A push rod bends the elbow of an underwater arm by pulling and pushing on the tail of its forearm. This pin joins the two.

- Datum: the forearm's middle, with x to the right along the pin.
- The forearm's walls run from 38 to 45.4 mm on each side. The left wall has a 22 mm hole, the right one a 12 mm hole.
- The rod is 20 mm thick, centred at x = −20, with a lined bush of 20 mm bore and 15 mm length.
- Loose spacers fill the room on both sides of the rod, from the left wall to x = 33.2.
- Load on the rod: 7.5 kN with the payload, 20 kN at stall.
- The pin goes in from the left, must not turn in the walls or work out, and must come out for service.
- Seawater.
- 20 a year.

Bending decides the material. The rod sits 21.7 mm from the middle of one wall and 61.7 from the other, so 7.5 kN gives 120 N m, or 154 MPa in a 20 mm pin. At stall it is about 410 MPa. The pin is therefore turned from stainless bar bought with a yield of 550 MPa, and ground where it fits and runs.

It steps down from left to right, so that it slides in freely until the last few millimetres: 22.04 mm for the left hole, 19.95 in the bush, 12.04 for the right hole. Both ends press into their walls by 0.04 mm, which stops them turning. The shoulder before the small end stops on the right wall's inner face.

A groove at x = 33.4, 1.6 mm wide and 15 mm across at its root, takes an E-clip. Through spacers and rod, the clip bears on the left wall, so the pin cannot work out. The groove lies near the right wall, where the bending is small.

The part in CadQuery (millimetres):

```python
"""Tail pin. Its shoulder stops on the forearm's right wall; its clip holds it, through spacers and rod, against the left one."""

import cadquery as cq

SLIP = 0.05
TIGHT = 0.04
LEAD_IN = 0.5
ROD_PIN = 20
PIN_D = ROD_PIN - SLIP
PIN_HEAD = 22
PIN_TIP = 12
CLIP, CLIP_GROOVE, CLIP_COLLAR = (15, 29, 1.5, 12.6), 1.6, 3  # DIN 6799 size 15: groove, outside, thickness, mouth
FORE_W = 100
FORE_WALL = 12
FORE_NARROW = 45.4
HEAD_CHAMFER = 0.3

FORE_IN = FORE_W / 2 - FORE_WALL
TAIL_CLIP_X = FORE_IN - CLIP_COLLAR - CLIP_GROOVE

head, tip = PIN_HEAD + TIGHT, PIN_TIP + TIGHT

# Half section: (x, radius)
profile = [
    (-FORE_NARROW, 0),
    (-FORE_NARROW, head / 2 - HEAD_CHAMFER),
    (-FORE_NARROW + HEAD_CHAMFER, head / 2),
    (-FORE_IN - HEAD_CHAMFER, head / 2),
    (-FORE_IN, head / 2 - HEAD_CHAMFER),
    (-FORE_IN, PIN_D / 2),
    (TAIL_CLIP_X, PIN_D / 2),
    (TAIL_CLIP_X, CLIP[0] / 2),
    (TAIL_CLIP_X + CLIP_GROOVE, CLIP[0] / 2),
    (TAIL_CLIP_X + CLIP_GROOVE, PIN_D / 2),
    (FORE_IN - LEAD_IN, PIN_D / 2),
    (FORE_IN, PIN_D / 2 - LEAD_IN),
    (FORE_IN, tip / 2),
    (FORE_NARROW - LEAD_IN, tip / 2),
    (FORE_NARROW, tip / 2 - LEAD_IN),
    (FORE_NARROW, 0),
]

result = cq.Workplane("XY").polyline(profile).close().revolve(360, (0, 0, 0), (1, 0, 0))
```
